Needed: slot insulation for the small rotating armature that excites a generator. It keeps the copper off the laminated steel.

The core is 50 mm long and has 24 straight slots. Measured from a slot's outer end inward, each is 22 mm deep and 9 mm wide, with square corners. A mouth 3 mm wide opens from the outer end to the air gap, and the wires are laid in through it. Beyond each face of the core the wires run straight for 4 mm before they bend.

The armature turns at 1,800 rpm. At overspeed the copper in one slot presses outward, toward the mouth, with 250 N. Nothing else closes the mouth. The winding is class H and is impregnated with resin after winding; it works at 45 V. We make 300 machines a year, so 7,200 slots.

The insulation has two jobs: to line the slot, and to keep the copper from leaving through the mouth. One folded sheet can do both. I use 0.5 mm aramid paper, which stands class H heat and takes up resin. The blank is laser cut and folded over a form.

The sheet follows the slot's 9 × 22 mm outline and leaves 8 × 21 mm for copper. One side is longer than the other. It stands open while the wires go in, then folds across the full 9 mm width and shuts the mouth, so no separate wedge is needed.

At overspeed the copper presses on that flap with 250 / (8 × 50) = 0.63 MPa. Over the 3 mm mouth this bends the paper to 0.63 × 3² / (2 × 0.5²) = 11 MPa, a light load for aramid. The liner is 58 mm long, 4 mm past each face, so the wires are still covered where they pass the core's sharp edges.

The model, in OpenSCAD:

```openscad
// Armature liner.

$fn = 96;

SLOT_LINER = 0.5;
EXCITER_LENGTH = 50;
EXCITER_SLOT = [9, 22];
EXCITER_TURNS = [4, 22];

eps = 0.01;

function bend_radius(t) = t < 6 ? t : 1.5 * t;

width = EXCITER_SLOT[0];
depth = EXCITER_SLOT[1];
cuff = EXCITER_TURNS[0];
half = width / 2;

// Outline of the folded sheet: three bends, and a square corner where its ends meet
module outline(radius) {
    hull() {
        for (p = [[-depth + radius, half - radius],
                  [-depth + radius, -half + radius],
                  [-radius, -half + radius]])
            translate(p) circle(r = radius);
        translate([-radius, half - radius]) square(radius);
    }
}

module liner() {
    radius = bend_radius(SLOT_LINER) + SLOT_LINER;

    translate([0, 0, -cuff])
        linear_extrude(height = EXCITER_LENGTH + 2 * cuff)
            difference() {
                outline(radius);
                offset(delta = -SLOT_LINER) outline(radius);
                // Gap between the two ends of the sheet
                translate([-2 * SLOT_LINER, half - 2 * SLOT_LINER])
                    square([SLOT_LINER, 2 * SLOT_LINER + eps]);
            }
}

liner();
```
